Over a robot's forearm a spring draws a loose hose back, and this part houses both. Two bought end collars, fixed to a rail, each take a round end of 130 mm diameter in a socket 30 mm deep; the sockets' floors are 630 mm apart. Inside, a coil spring 94 mm across must move freely, with seats that will be turned to suit the bore, one of which slides 300 mm. The spring pushes with up to 300 N, weld spatter falls on the outside, and someone may lean on it with 1 kN. The forearm carries its weight through every move. 1,500 a year.

The collars settle the outside at 130 mm and the length at 630 mm, from floor to floor. Material and wall are left to choose.

A plastic pipe would be lightest, but spatter would mark it and burn in. Steel of the same size would weigh nearly 10 kg. Aluminium 6061 with a 5 mm wall comes to 1,963 mm² x 630 mm x 2.7 g/cm³ = 3.3 kg, and spatter does it little harm.

The wall is far stronger than the loads ask. A person leaning on the middle with 1 kN causes about 3 MPa, and the spring's 300 N hardly counts. The thickness guards against dents, which would jam the sliding seat.

The 120 mm bore leaves 13 mm all round the spring for its seats to guide it. The collars clasp the ends, so the tube needs no holes or threads. It is standard tube, sawn square and painted.

CAD program (OpenSCAD, mm):

```openscad
// Retraction tube.

$fn = 192;

RETRACTOR = [130, 5];
RETRACTOR_ENDS = [-232, 530];
COLLAR_LENGTH = 96;
COLLAR_SOCKET = 30;
RETRACTOR_LENGTH = RETRACTOR_ENDS[1] - RETRACTOR_ENDS[0] - 2 * (COLLAR_LENGTH - COLLAR_SOCKET);

module tube(outer, wall, length) {
    linear_extrude(height = length)
        difference() {
            circle(r = outer / 2);
            circle(r = outer / 2 - wall);
        }
}

tube(RETRACTOR[0], RETRACTOR[1], RETRACTOR_LENGTH);
```
